An encoder rides on the end of a motor shaft, and something has to stop its body from turning without fighting the shaft's small movements.

The housing's back face is z 0, with two M3 threads at x ±31.5 on the horizontal centreline. The encoder's front face, 50 mm across, is parallel to it at z 6, with three M3 threads 15 mm from the axis at 90, 210 and 330 degrees. Its rotating hub, 18 mm across, sticks out of that face. Because the hub seats on a taper, z 6 may be out by 0.3 mm either way.

Above the axis, a cable bush on the housing begins 21 mm out; keep clear of it. Any angular play becomes position error. Speeds reach 4,050 rpm. 6,000 needed yearly.

It must be stiff in rotation and soft along the shaft, which a thin flat spring does. Stainless 301 strip, 0.3 mm thick, is blanked and bent in one tool.

A 36 mm ring screws to the encoder and clears the bush by about 3 mm. Its 20 mm bore leaves 1 mm round the hub. Two wings, 15 mm wide, run out to the housing screws. Their width resists turning; their thickness bends along the shaft.

Each wing leaves the encoder's face at 17 mm radius and slopes away by 8 degrees before it drops to the housing at 27 mm. If it lay flat on the face up to the bend, it couldn't move toward the housing and would act as a strut. Sloped, it gives both ways; the force at 0.3 mm is estimated at 58 N and should be measured. Slots at the housing screws allow 1.5 mm each way, about 2.7 degrees, to line up the threads.

The part in CadQuery (millimetres):

```python
"""Torque arm. A ring on the encoder's face with two cranked wings that stand free of it: stiff in torsion, soft both ways along the axis."""

import cadquery as cq
from math import cos, radians, sin, tan

CLEAR = {3: 3.4, 4: 4.5, 5: 5.5}
ARM_T, ARM_STEP, ARM_BEND, ARM_W, ARM_KNEE, ARM_TIP = 0.3, 6, 1.2, 15, 27, 35.5
ARM_ROOT, ARM_SLOPE = 17, 8  # from its root each wing slopes away from the encoder's face
ARM_DISC_D, ARM_BORE, ARM_SCREW_R, ARM_SLOT, ENCODER_SCREW_R = 36, 20, 31.5, 3, 15


def polar(r, angle):
    return r * cos(radians(angle)), r * sin(radians(angle))


ARM_SCREWS = [(ARM_SCREW_R, 0), (-ARM_SCREW_R, 0)]
ENCODER_SCREWS = [polar(ENCODER_SCREW_R, a) for a in (90, 210, 330)]

inner, outer, top = ARM_BEND, ARM_BEND + ARM_T, ARM_STEP - ARM_T
knee = top - (ARM_KNEE - ARM_ROOT) * tan(radians(ARM_SLOPE))
wing = [(ARM_ROOT, top, inner), (ARM_KNEE, knee, inner), (ARM_KNEE, 0, outer), (ARM_TIP, 0, 0), (ARM_TIP, ARM_T, 0),
        (ARM_KNEE + ARM_T, ARM_T, inner), (ARM_KNEE + ARM_T, knee + ARM_T * tan(radians(45 - ARM_SLOPE / 2)), outer),
        (ARM_ROOT + ARM_T * tan(radians(ARM_SLOPE / 2)), ARM_STEP, outer)]
corners = wing + [(-x, z, r) for x, z, r in reversed(wing)]

arm = cq.Workplane("XZ").polyline([(x, z) for x, z, r in corners]).close().extrude(ARM_W / 2, both=True)
for x, z, r in corners:
    if r:
        arm = arm.edges(cq.selectors.NearestToPointSelector((x, 0, z))).fillet(r)
arm = arm.edges("|Z").edges("<X or >X").fillet(2)

disc = (
    cq.Workplane("XY", origin=(0, 0, top))
    .circle(ARM_DISC_D / 2)
    .extrude(ARM_T)
    .cut(cq.Workplane("XY", origin=(0, 0, top)).rect(ARM_DISC_D, ARM_W).extrude(ARM_T))
)
slots = (
    cq.Workplane("XY")
    .pushPoints(ARM_SCREWS)
    .slot2D(ARM_SLOT + CLEAR[3], CLEAR[3], 90)
    .extrude(ARM_T)
)

result = (
    arm.union(disc)
    .copyWorkplane(cq.Workplane("XY", origin=(0, 0, ARM_STEP)))
    .pushPoints([(0, 0)])
    .hole(ARM_BORE)
    .pushPoints(ENCODER_SCREWS)
    .hole(CLEAR[3])
    .cut(slots)
)
```
